Two links open the folding leg of a luggage trolley, and later brace its platform. This part joins them to the leg. Measure from its middle.

The leg has two uprights of 5 mm wire at ±76, and your part is fixed across them. The links hold it with eyes of 5 mm wire, bored 7.5 mm and centred at ±44. The eyes must turn freely but move no more than about 1 mm sideways. They are closed round the part after it has been fixed and finished.

With 30 kg on the platform, each link loads it with 300 N across its length, in line with the uprights. It must take 1.5 times that without lasting bend. Expect rain and salt. One goes in each trolley, 100,000 a year.

The part is a beam held at ±76 and loaded at ±44, so the moment is 300 × 32 = 9,600 N·mm. At 7 mm diameter this gives 285 MPa, and 427 at the overload, within the 520 MPa yield of cold-drawn S355. A 6 mm rod would reach about 680 and bend.

It is cut to 156 mm, 2 mm past each upright's axis, with 0.5 mm chamfers. It is resistance welded where the round wires cross.

To hold the eyes sideways, a press pinches two ears out of the rod on each side, at 40 and 48 mm. They stand 9.4 mm across, more than the eyes' bore, and leave about 1 mm of movement each way. The ears point along the load, and their own height makes up for the metal dented beside them, so the rod is no weaker there. Chromium plating comes after welding and pinching, and before the links.

The model, in OpenSCAD:

```openscad
// Cross wire.

$fn = 96;

LEG_X = 76;
CROSS_WIRE_D = 7;
CROSS_WIRE_L = 2 * LEG_X + 4; // overloaded, its ends bear under the platform's corners
CROSS_WIRE_EARS = [40, 48]; // one each side of a link, pinched before it goes on
EAR_D = 5;
EAR_T = 2;
EAR_OUT = 1.2;
EAR_DENT = 1.3;
CHAMFER = 0.5;
d = CROSS_WIRE_D;
length = CROSS_WIRE_L;
ears = CROSS_WIRE_EARS;

module rod() {
    rotate([0, 90, 0])
        hull() {
            cylinder(d = d, h = length - 2 * CHAMFER, center = true);
            cylinder(d = d - 2 * CHAMFER, h = length, center = true);
        }
}

// discs across the wire, at each ear's x and at z above and below
module discs(z, t) {
    for (x = ears, end = [-1, 1], side = [-1, 1])
        translate([end * x, 0, side * z])
            rotate([90, 0, 0])
                cylinder(d = EAR_D, h = t, center = true);
}

module dents() {
    discs(d / 2 + EAR_D / 2 - EAR_DENT, d);
}

module pairs() {
    discs(d / 2 + EAR_OUT - EAR_D / 2, EAR_T);
}

union() {
    difference() {
        rod();
        dents();
    }
    pairs();
}
```
